Design the wall of a sausage stuffer's meat container. Heights are from the top of its floor.

- A piston with a sealing lip for a 150 mm bore enters from above. The lip is 151.8 mm across when free and sits 7 mm behind the piston's face.
- At least 4 litres must fit under the piston once the lip is in the bore.
- The wall is welded to a flat floor plate.
- Two pairs of brackets are welded to its sides, from -4 to 72 mm and from 231 to 267 mm. The lower pair carries 7.2 kN in all.
- Meat pressure reaches 0.41 MPa.
- The container tilts back about an axis 18 mm above the floor, between uprights 184 mm apart. The raised piston's face is then 301 mm up.
- Hands reach in to fill and wash it, with salt and fat about.
- 2,000 a year, without press tools.

Without a press tool the wall is a 304 sheet, rolled round and welded along one seam, which is planished and polished flush so that the lip can pass it.

It is 280 mm high and straight for 271. With the lip just inside, 264 mm remain under the piston, or 4.7 litres. The straight part also reaches past the upper brackets.

Pressure alone would allow a thin wall: 0.41 x 75 / 1.5 is only 20 MPa round the hoop. The 1.5 mm is there for the bending at the floor seam and at the lower brackets, which is still to be tested.

The rim flares out on an 8.5 mm radius, so the oversize lip is led in and not cut. Its edge is then rolled over into a small bead, which stiffens the mouth and hides the raw edge from hands. The bead is 173.5 mm across and clears each upright by 5 mm. Its front swings up to 275 mm from the tilting axis, 8 mm under the piston.

The part in FreeCAD (millimetres):

```python
"""Cylinder. A shell whose rim is flared and rolled. Its seam is welded and polished flush, at the rear. The origin is on the floor."""

import math

import FreeCAD as App
import Part
from FreeCAD import Vector

BORE, SHELL_T, PLATE_T = 150, 1.5, 4
BOTTOM_Z, RIM_Z = 114, 398
FLARE_R, BEAD_R, BEAD_ANGLE = 8.5, 1.75, 200  # the rolled rim, on the sheet's middle
FLOOR_Z = BOTTOM_Z + PLATE_T

mid, top = (BORE + SHELL_T) / 2, RIM_Z - FLOOR_Z - FLARE_R - SHELL_T / 2
rim_x = mid + FLARE_R  # the flare and the bead are centred on this radius
bead_z = top + FLARE_R - BEAD_R


def on_arc(z, radius, angle):
    """The point at an angle on an arc centred at (rim_x, z)."""
    a = math.radians(angle)
    return Vector(rim_x + radius * math.cos(a), 0, z + radius * math.sin(a))


def arc(z, radius, start, middle, end):
    """The edge through three angles on an arc centred at (rim_x, z)."""
    return Part.Arc(on_arc(z, radius, start), on_arc(z, radius, middle), on_arc(z, radius, end)).toShape()


half = SHELL_T / 2
bead_mid, bead_end = 90 - BEAD_ANGLE / 2, 90 - BEAD_ANGLE

inner_foot, inner_top = Vector(mid - half, 0, 0), Vector(mid - half, 0, top)
outer_foot, outer_top = Vector(mid + half, 0, 0), Vector(mid + half, 0, top)

profile = Part.Wire([
    Part.LineSegment(inner_foot, inner_top).toShape(),
    arc(top, FLARE_R + half, 180, 135, 90),
    arc(bead_z, BEAD_R + half, 90, bead_mid, bead_end),
    Part.LineSegment(on_arc(bead_z, BEAD_R + half, bead_end), on_arc(bead_z, BEAD_R - half, bead_end)).toShape(),
    arc(bead_z, BEAD_R - half, bead_end, bead_mid, 90),
    arc(top, FLARE_R - half, 90, 135, 180),
    Part.LineSegment(outer_top, outer_foot).toShape(),
    Part.LineSegment(outer_foot, inner_foot).toShape(),
])

result = Part.Face(profile).revolve(Vector(0, 0, 0), Vector(0, 0, 1), 360)
Part.show(result)
```
